Carriage under a fixed table; it bears two uprights, 280 N in all. 60 a year. Origin: middle of underside; x right, y back; mm.

- Guide blocks below, 34 wide, at x ±120, y ±45, each four M4 on 26 x 26. The left row sets squareness.
- Nut housing below: M5 at x ±20, y −37 and −13; pins at x ±20, y −25, free along x. The nut's flange rises 2, and the nipple on it 3, at y −45 to −55; greased from above at x 0, y −50.
- Uprights, 15 x 100, at x ±184.5: M6 at y 0, ±38; 4 mm pins at y ±19 left, +19 right.
- Walls at |x| 161–173 have openings 216 long; travel ±55, overrun 4.4.
- At travel's ends, stops 50 wide press at y −98 and 116, z 0–10, with 5.1 kN.
- Table at z 14; clamp screws reach z 9 at x 0, ±25, ±50, ±75.
- Sensor flag below: M3 at x 132, y ±5.

Fourteen millimetres of height allow a 12 mm plate with 2 mm to spare. Weight hardly loads it: 140 N a side bends the neck by about 2 MPa.

The openings shape the outline. A foot 100 wide would have 3 mm left at the end of travel, less than the 4.4 mm overrun, so the plate is necked to 76 where it passes the walls. That leaves over 12 mm.

Two tongues, 75 wide, reach out to the stops, so the blow enters the plate edge-on. Seven grooves, 8 wide and 4 deep, let clamp screws come down to z 9. A pocket 4 deep clears the nut's flange, with a 6.6 mm hole above its nipple.

Two pins against the left guide blocks square the plate. The nut housing's pins enter cross slots, so the nut finds its screw.

It is milled from 6061-T6, with pads, pin holes and foot holes cut in one set-up.

CAD program (build123d, mm):

```python
"""Cross plate."""

import math
from collections import namedtuple
from build123d import *

UP = (0, 0, 1)
DOWN = (0, 0, -1)
RIGHT = (1, 0, 0)
PITCH = {2: 0.4, 2.5: 0.45, 3: 0.5, 4: 0.7, 5: 0.8, 6: 1.0}
CLEARANCE = {2: 2.4, 2.5: 2.9, 3: 3.4, 4: 4.5, 5: 5.5, 6: 6.6}
COUNTERBORE = {4: 7.6, 5: 9.5, 6: 10.6}
LOW_HEAD_H = 3.5  # DIN 7984 M5
DOWEL_D = 4
DOWEL_SEAT = 6
DOWEL_SLIP = 4.6
DOWEL_TIGHT, DOWEL_FREE, DOWEL_DRILL, DOWEL_FLOAT = 3.98, 4.02, 3.8, 2
LEAD_IN = 0.3
POINT = 0.3  # height of a 118 degree drill point, in diameters
Holes = namedtuple("Holes", "kind d spots into depth through sink run", defaults=(False, 0, None))


def tapped(m, spots, depth, into=DOWN, through=False):
    return Holes("tap", m, spots, into, depth, through)


def clear(m, spots, depth, into=DOWN, sink=0):
    """Clearance holes for a screw of size m, counterbored by sink."""
    return Holes("clear", m, spots, into, depth, True, sink)


def plain(d, spots, depth, into=DOWN):
    return Holes("plain", d, spots, into, depth, True)


def dowel_seats(spots, into=DOWN, through=0):
    return Holes("ream", DOWEL_TIGHT, spots, into, through or DOWEL_SEAT, bool(through))


def dowel_slots(spots, way, into=DOWN, run=DOWEL_FLOAT, depth=DOWEL_SLIP):
    """Milled slots, in which a pin is free along `way`."""
    return Holes("slot", DOWEL_FREE, spots, into, depth, run=tuple(Vector(way).normalized() * run))


def both(*values):
    return [side * v for v in values for side in (-1, 1)]


def row(count, pitch, middle=0):
    return [middle + pitch * (k - (count - 1) / 2) for k in range(count)]


def grid(xs, ys, zs):
    xs, ys, zs = (v if isinstance(v, (list, tuple)) else [v] for v in (xs, ys, zs))
    return [(x, y, z) for x in xs for y in ys for z in zs]


def drill_size(holes):
    return {"tap": round(holes.d - PITCH.get(holes.d, 0), 2), "ream": DOWEL_DRILL, "clear": CLEARANCE.get(holes.d), "plain": holes.d}[holes.kind]


def drill_depth(holes):
    """Depth of a blind hole's full drill diameter: room under the tap or the reamer."""
    return holes.depth + (2 * PITCH[holes.d] if holes.kind == "tap" else 0.6)


Y_STROKE = 110
GRID = 25  # M6 optical-table grid
GUIDE_W = 34
GUIDE_HOLES = 26
GUIDE_AT = 45
DATUM_AT, DATUM_IN = [-GUIDE_AT, 27], (GUIDE_W + DOWEL_D) / 2  # two pins under a carriage lie against the blocks of one rail
NUT_FLANGE_T = 10
GREASE_WAY = 6.6
BUFFER_L = 15
SENSOR_OUT = 25
FLAG_HOLE = 13
FLAG_HOLES = 10


def guide_spots(gauge):
    """The sixteen screws of four guide blocks: along, across."""
    return [(u + du, v + dv) for u in both(GUIDE_AT) for v in both(gauge / 2) for du in both(GUIDE_HOLES / 2) for dv in both(GUIDE_HOLES / 2)]


HOUSING_L = 40
HOUSING_SCREWS, HOUSING_ACROSS = 12, 20
SLIDE_L = 354
PLATE_CHAMFER = 3
POCKET_L, POCKET_W, POCKET_DEPTH = 14, 40, 4  # room for the nut's flange and nipple
POCKET_AT = -HOUSING_L / 2 - NUT_FLANGE_T / 2
SIDE_T = 15
TABLE_D = 378
WALL_T = 12
Y_MIDDLE = 180
CORNER_R = 3.5
Y_GAUGE = 240
CROSS_T, CROSS_W, CROSS_D, FOOT_W, FOOT_SCREWS, FOOT_DOWELS = 12, 310, 160, 100, row(3, 38), both(19)
SIDE_X = (SLIDE_L + SIDE_T) / 2
STRIKERS = (WALL_T + BUFFER_L - Y_MIDDLE + Y_STROKE / 2, TABLE_D - WALL_T - BUFFER_L - Y_MIDDLE - Y_STROKE / 2)  # they meet the buffers on the end walls
STRIKER_W, NECK_L, NECK_RELIEF = 75, 20, 12  # in the walls' slots the cross plate is necked, which leaves the buffers 13 to give
RELIEF_W, RELIEF_DEPTH = 8, 4  # grooves under the table's grid: a clamp's screw may go in 13 deep
Y_NUT_AT = -25
KNEE_R = 7
Y_FLAG_X = Y_GAUGE / 2 + SENSOR_OUT
CROSS_PLATE_HOLES = {
    "guides": clear(4, [(v, u, CROSS_T) for u, v in guide_spots(Y_GAUGE)], CROSS_T, sink=4.4),
    "datum": dowel_seats(grid(DATUM_IN - Y_GAUGE / 2, DATUM_AT, 0), UP),
    "nut": clear(5, grid(both(HOUSING_ACROSS), row(2, 2 * HOUSING_SCREWS, Y_NUT_AT), CROSS_T), CROSS_T, sink=RELIEF_DEPTH + LOW_HEAD_H + 0.1),
    "nut dowels": dowel_slots(grid(both(HOUSING_ACROSS), Y_NUT_AT, 0), RIGHT, UP),
    "grease": plain(GREASE_WAY, [(0, Y_NUT_AT + POCKET_AT, CROSS_T)], CROSS_T),
    "left foot": clear(6, grid(-SIDE_X, FOOT_SCREWS, 0), CROSS_T, UP, 6.4),
    "right foot": clear(6, grid(SIDE_X, FOOT_SCREWS, 0), CROSS_T, UP, 6.4),
    "foot dowels": dowel_seats(grid(-SIDE_X, FOOT_DOWELS, CROSS_T) + grid(SIDE_X, FOOT_DOWELS[1], CROSS_T), through=CROSS_T),
    "flag": tapped(3, grid(Y_FLAG_X - FLAG_HOLE, both(FLAG_HOLES / 2), 0), 6.5, UP)}


def mouths(holes, sunk=0):
    """A place in each hole, so far under its mouth, with z pointing out."""
    into = Vector(holes.into)
    return [Location(Plane(Vector(spot) + into * sunk, x_dir=holes.run, z_dir=-into)) for spot in holes.spots]


def half_section(points):
    """A closed profile of (radius, z), to be revolved about Z."""
    with BuildSketch(Plane.XZ) as profile:
        with BuildLine():
            Polyline(*points, close=True)
        make_face()
    return profile.sketch


def slot_shape(holes):
    with BuildPart() as shape:
        for edge, depth, taper in ((0, holes.depth, 0), (LEAD_IN, LEAD_IN, 45)):
            with BuildSketch():
                SlotCenterToCenter(Vector(holes.run).length, holes.d + 2 * edge)
            extrude(amount=-depth, taper=taper)
    return shape.part


def hole_shape(holes):
    r, core = holes.d / 2, drill_size(holes) / 2
    if holes.kind == "clear":
        points = [(COUNTERBORE[holes.d] / 2, 0), (COUNTERBORE[holes.d] / 2, -holes.sink)] if holes.sink else []
        points += [(core, -holes.sink), (core, -holes.depth)]
    elif holes.kind == "ream":
        points = [(r + LEAD_IN, 0), (r, -LEAD_IN), (r, -holes.depth)]
    else:
        points = [(r, 0), (r, -holes.depth)]
    if holes.through:
        points += [(0, -holes.depth)]
    else:
        points += [(core, -holes.depth), (core, -drill_depth(holes)), (0, -drill_depth(holes) - 2 * POINT * core)]
    with BuildPart() as shape:
        revolve(half_section([(0, 0), *points]), Axis.Z)
    return shape.part


def drill(table):
    for holes in table.values():
        shape = slot_shape(holes) if holes.run else hole_shape(holes)
        with Locations(*mouths(holes)):
            add(shape, mode=Mode.SUBTRACT)


def corners(sketch, *points):
    return [v for v in sketch.vertices() if any(math.dist((v.X, v.Y), p) < 0.01 for p in points)]


ON_FLOOR = (Align.CENTER, Align.CENTER, Align.MIN)
ON_EDGE = (Align.CENTER, Align.MIN)

with BuildPart() as plate:
    with BuildSketch() as face:
        Rectangle(CROSS_W, CROSS_D)  # under the table
        chamfer(face.vertices(), PLATE_CHAMFER)
        Rectangle(SLIDE_L + 2 * SIDE_T, FOOT_W)
        with Locations(*grid(both((CROSS_W + NECK_L) / 2), both(FOOT_W / 2), 0)):
            RectangleRounded(NECK_L, 2 * NECK_RELIEF, KNEE_R, mode=Mode.SUBTRACT)
        with Locations((0, STRIKERS[0])):
            Rectangle(STRIKER_W, STRIKERS[1] - STRIKERS[0], align=ON_EDGE)
        fillet(corners(face, *[(x, y) for x in both(STRIKER_W / 2) for y in both(CROSS_D / 2)]), KNEE_R)
    extrude(amount=CROSS_T)
    with Locations(*grid(row(7, GRID), 0, CROSS_T - RELIEF_DEPTH)):
        Box(RELIEF_W, 2 * STRIKERS[1], RELIEF_DEPTH, align=ON_FLOOR, mode=Mode.SUBTRACT)
    with BuildSketch():
        with Locations((0, Y_NUT_AT + POCKET_AT)):
            RectangleRounded(POCKET_W, POCKET_L, CORNER_R)
    extrude(amount=POCKET_DEPTH, mode=Mode.SUBTRACT)
    drill(CROSS_PLATE_HOLES)

result = plate.part
```
